One hook holds a seafloor lander to its anchor and must let go when its tail loses support. It turns on a 10 mm pin, the datum here, between two guides 8.8 mm apart.

The anchor's eye, 20 mm inside and of 8 mm wire, pulls straight down with 600 N, 20 mm out from the pin and somewhere between 10 and 15 mm below it. On the same side a support 15.5 mm wide holds the tail up; its middle is 80 mm out and its top 16 mm above the pin. Once the support drops, the hook must swing 45 degrees and land on a 10 mm stop pin whose centre lies 46.7 mm out and 31.1 mm down. It has to open after months in silt and salt, even at a friction coefficient of 1. The workshop needs 25 a year.

Opening under bad friction decides the shape. The eye turns the hook open on a 20 mm lever. Friction holds it back on the toe's depth below the pin and on the pin's 5 mm radius. The round eye also wedges on the toe's two edges, which adds 9% to the friction there. With the toe's upper face 12 mm down, the limit is 20 / (1.09 × 12 + 5), a coefficient of 1.1.

The tail runs 87 mm out with its underside 16 mm above the pin, so it lies flat on the support, which carries 600 × 20 / 80 = 150 N. At 45 degrees the same edge lands on the stop pin.

The plate is 8 mm thick, which leaves 0.4 mm to each guide. The tail deepens from 8 mm at its end to about 15 mm at its root, where it sees 32 MPa; the toe's root sees about 30 MPa. That is low for 316, which is chosen for seawater.

The outline is laser-cut from plate. The pivot hole is drilled to 10.2 mm, to leave room for silt and salt.

CAD program (build123d, mm):

```python
"""Hook."""

from build123d import *

MIDDLE = ((0, 0),)
HOOK_T, HOOK_HUB_R, HOOK_BACK, HOOK_TAIL, HOOK_TAIL_H, TAIL_RISE = 8, 13, 34, 87, 8, 16
TOE_DROP, TOE_H, TOE_THROAT, TOE_TIP = 12, 16, 12, 28
PIN_HOLE_D = 10.2


def through(points, d):
    with Locations(*points):
        Hole(d / 2)


def hook_sketch():
    """Pivot at the origin. The anchor hangs on the toe and presses the tail down on its support, 4 to 1;
    the toe lies so near the pivot's level that the eye pulls it open at any friction up to 1.1."""
    heel = (-HOOK_HUB_R, -TOE_DROP - TOE_H)
    corners = [((-HOOK_HUB_R, HOOK_BACK), 20), (heel, 14), ((TOE_TIP - 2, -TOE_DROP - TOE_H / 2), 5), ((TOE_TIP, -TOE_DROP), 1.5),
               ((TOE_THROAT, -TOE_DROP), 4), ((TOE_THROAT, TAIL_RISE), 6), ((HOOK_TAIL, TAIL_RISE), 1),
               ((HOOK_TAIL, TAIL_RISE + HOOK_TAIL_H), 3)]
    with BuildSketch() as plan:
        Polygon(*[point for point, _ in corners], align=None)
        for point, radius in corners:
            fillet(plan.vertices().sort_by_distance(point)[0], radius)
    return plan.sketch


with BuildPart() as hook:
    extrude(hook_sketch(), HOOK_T)
    through(MIDDLE, PIN_HOLE_D)

result = hook.part
```
